The last motor drive in each leg of a robot has a spare 48 V socket. Something must shut it against splash and grit for good. Sizes in mm: distance from the drive's axis, and height above the circuit board's outer face.

- Socket mouth: 13 wide and 5.2 high, at distance 42, standing on the board.
- The plastic cap's wall surrounds it, with its outer face at 41.7 at the cap's end and, through 3° of draft, at 42.1 at the board. The cut-out in that wall is 13.6 wide and reaches height 5.5.
- The board ends at 45. From 45.3 outward the cap has a flat sill at height -0.6.
- A second socket, in use, begins 9.3 to one side of this one's middle. On the other side the bay ends at 8.5 at the cap's end and at 8.1 at the sill.
- The bay is open outward and upward; the cap's end is at height 7.9.
- 200 a year.

The spare socket is never used, so the blank can be bonded in and needs no clip. It is a small angle, printed in PA12; 200 a year do not pay for a mould.

The upright is a 2 mm plate, 14 mm wide, that reaches height 6.4. It overlaps the cut-out by 0.2 mm at each side and 0.9 mm at the top. It stands 0.6 mm off the cap's wall at the board and 0.9 mm at its own top, and silicone fills that gap and seals the rest. At 14 mm it stays 2.3 mm clear of the neighbouring socket, so that plug still goes in.

A foot, also 2 mm thick, runs 6 mm outward over the sill. It gives the silicone a second face and sets the plate's height, and it is the part that fingers hold when the blank is pushed in. Under the plate 0.2 mm is left to the board, so the blank never presses on it.

The part in OpenSCAD (millimetres):

```openscad
// Socket blank. It is bedded in silicone in the cap's bay, and shuts the spare supply socket of the last drive in a leg.
// x counts from the drive's axis and y from the socket's middle. z = 0 is the drive's output face: the board's outer face lies at z = -46.1, and heights above it run toward -z.

$fn = 96;

EASY = 0.2;  // play where a printed piece slides on
BOARD = 1.6;
LEG_BOARD_Z = -44.5;
LEG_BOARD_R = 45;
PORT_X = 42;
PORT_GAP = 0.3;  // the cap's wall closes round the sockets at their mouths
SOCKET_SIZE = [13, 5.2];  // supply
SADDLE_TOP = LEG_BOARD_Z - 1;

width = SOCKET_SIZE[0];
height = SOCKET_SIZE[1];
mouth = PORT_X + 0.7;
face = LEG_BOARD_Z - BOARD - EASY;
rim = LEG_BOARD_R + PORT_GAP;
side = [
    [mouth, face],
    [rim, face],
    [rim, SADDLE_TOP],
    [mouth + 8, SADDLE_TOP],
    [mouth + 8, SADDLE_TOP - 2],
    [mouth + 2, face - height - 1],
    [mouth, face - height - 1]
];

module blank() {
    rotate([90, 0, 0])
        linear_extrude(height = width + 1, center = true)
            polygon(side);
}

blank();
```
